Our welding positioner clamps round work in a three-jaw scroll chuck, worked by hand levers. Design its body. Heights count from the table's face.

- Table: a 66 mm recess, 3.5 deep, and three M8 threads on an 83 mm circle.
- Retaining ring: 0 to 7 mm high, 67 mm bore, with three M5 screws from below on the same circle, each 30 degrees from an M8. It keeps the scroll up.
- Scroll: 100 mm bore, 214 outside, from 7 to 19.5. It turns on the body.
- Levers: under the scroll, below 7, sweeping out past the body.
- Jaws: three at 120 degrees, 16 mm wide, soles at 19.8, teeth down to 15.8. A groove in each side, from 23.5 to 27.5, leaves a 10 mm waist. They slide in to the centre and can be drawn out.

Each jaw presses with about 0.7 kN, up to 75 mm high. A purge hose with a 40 mm fitting passes the middle. Spatter and grinding dust fall on top. 300 a year.

The body is a bell over the scroll, with a hub for it to turn on. I sand-cast it in iron, which damps and slides well, and machine the seats. The pattern is cheap at this volume.

The hub is 99.9 mm in diameter, for the scroll's bore. The M8 screws pass through it and clamp hub, ring and table together. Below it a 65.9 mm pilot centres the chuck. The bore is 54 mm, for the hose.

The body is 240 mm across. Its rim comes down to 12 mm, which covers the spiral against spatter and leaves 5 mm above the levers.

The jaws' slots are 16.1 mm wide and cut right through the 6.3 mm top. Tongues on both sides enter the jaws' grooves and stop them from tipping up. The tongues reach almost 27.5 mm high but the top lies at 26, so a rib, 48 mm wide at its foot, raises each slot's sides to 31. Through the hub the slots go down to 15.5, so that the jaws' teeth can pass inward.

The model, in CadQuery:

```python
"""Chuck body."""

from math import cos, radians, sin
import cadquery as cq

PITCH = {3: 0.5, 4: 0.7, 5: 0.8, 6: 1, 8: 1.25, 10: 1.5}  # ISO coarse threads
CLEAR = {3: 3.4, 4: 4.5, 5: 5.5, 6: 6.6, 8: 9, 10: 11}  # ISO 273 clearance holes


def polar(r, angle, centre=(0, 0)):
    return centre[0] + r * cos(radians(angle)), centre[1] + r * sin(radians(angle))


def bolt_circle(d, count, start=0, centre=(0, 0)):
    return [polar(d / 2, start + i * 360 / count, centre) for i in range(count)]


CHUCK_D, SKIRT_Z, CHUCK_TOP, RIB_TOP, RIB_W, THROAT = 240, 12, 26, 31, 48, 10.6
CHUCK_BORE, PILOT_D, PILOT_H, CHUCK_HUB, RECESS_D, WEB_Z = 54, 66, 3, 100, 216, 19.7
CHUCK_SCREWS, RING_SCREWS, SINK_D, SINK = bolt_circle(83, 3, 60), bolt_circle(83, 3, 30), 14, 9
RING_T = 7
PILOT_PLAY, HUB_PLAY = 0.06, 0.05  # a side; the chuck is clocked true before it is bolted down
SCROLL_FLOOR = 15.5
JAW_W = 16
JAW_PLAY = 0.1
TONGUE_Z = 23.5
TONGUE_H = 4


def revolved(profile):
    """A solid of revolution about z, from (radius, height) corners."""
    return cq.Workplane("XZ").polyline(profile).close().revolve(360, (0, 0), (0, 1))


def tapped(body, places, m, depth, z):
    """Blind threads up into a face at height z, drilled three pitches deeper."""
    face = cq.Workplane("XY", origin=(0, 0, z)).pushPoints(places)
    thread = face.circle(m / 2).extrude(depth)
    drill = face.circle((m - PITCH[m]) / 2).extrude(depth + 3 * PITCH[m])
    return body.cut(thread).cut(drill)


def along_ways(half):
    """A symmetrical profile, from the (y, z) corners of its +y half, run out along the three jaw ways."""
    profile = half + [(-y, z) for y, z in reversed(half)]
    way = cq.Workplane("YZ").polyline(profile).close().extrude(CHUCK_D)
    for angle in (0, 120, 240):
        yield way.rotate((0, 0, 0), (0, 0, 1), angle)


def chuck_ribs(stock=0):
    height = RIB_TOP + stock - CHUCK_TOP
    ribs = cq.Workplane("XY")
    for rib in along_ways([(RIB_W / 2, CHUCK_TOP), (RIB_W / 2 - height, CHUCK_TOP + height)]):
        ribs = ribs.add(rib)
    return ribs.combine()


body = (
    chuck_ribs()
    .intersect(cq.Workplane("XY").circle(CHUCK_D / 2).extrude(RIB_TOP))
    .union(revolved([(0, -PILOT_H), (PILOT_D / 2 - 0.5, -PILOT_H), (PILOT_D / 2 - PILOT_PLAY, 0.5 - PILOT_H),
                     (PILOT_D / 2 - PILOT_PLAY, RING_T), (CHUCK_HUB / 2 - HUB_PLAY, RING_T),
                     (CHUCK_HUB / 2 - HUB_PLAY, WEB_Z), (RECESS_D / 2, WEB_Z), (RECESS_D / 2, SKIRT_Z),
                     (CHUCK_D / 2, SKIRT_Z), (CHUCK_D / 2, CHUCK_TOP), (0, CHUCK_TOP)]))
    .cut(cq.Workplane("XY", origin=(0, 0, -PILOT_H - 1)).circle(CHUCK_BORE / 2).extrude(RIB_TOP + PILOT_H + 2))
)

slot = (JAW_W + JAW_PLAY) / 2
tongue_low = TONGUE_Z + JAW_PLAY / 2
tongue_high = TONGUE_Z + TONGUE_H - JAW_PLAY / 2
for way in along_ways([(slot, SCROLL_FLOOR), (slot, tongue_low), (THROAT / 2, tongue_low),
                       (THROAT / 2, tongue_high), (slot, tongue_high), (slot, SCROLL_FLOOR + RIB_TOP)]):
    body = body.cut(way)

body = (
    body.copyWorkplane(cq.Workplane("XY", origin=(0, 0, CHUCK_TOP)))
    .pushPoints(CHUCK_SCREWS)
    .cboreHole(CLEAR[8], SINK_D, SINK)
)
result = tapped(body, RING_SCREWS, 5, 11, RING_T)
```
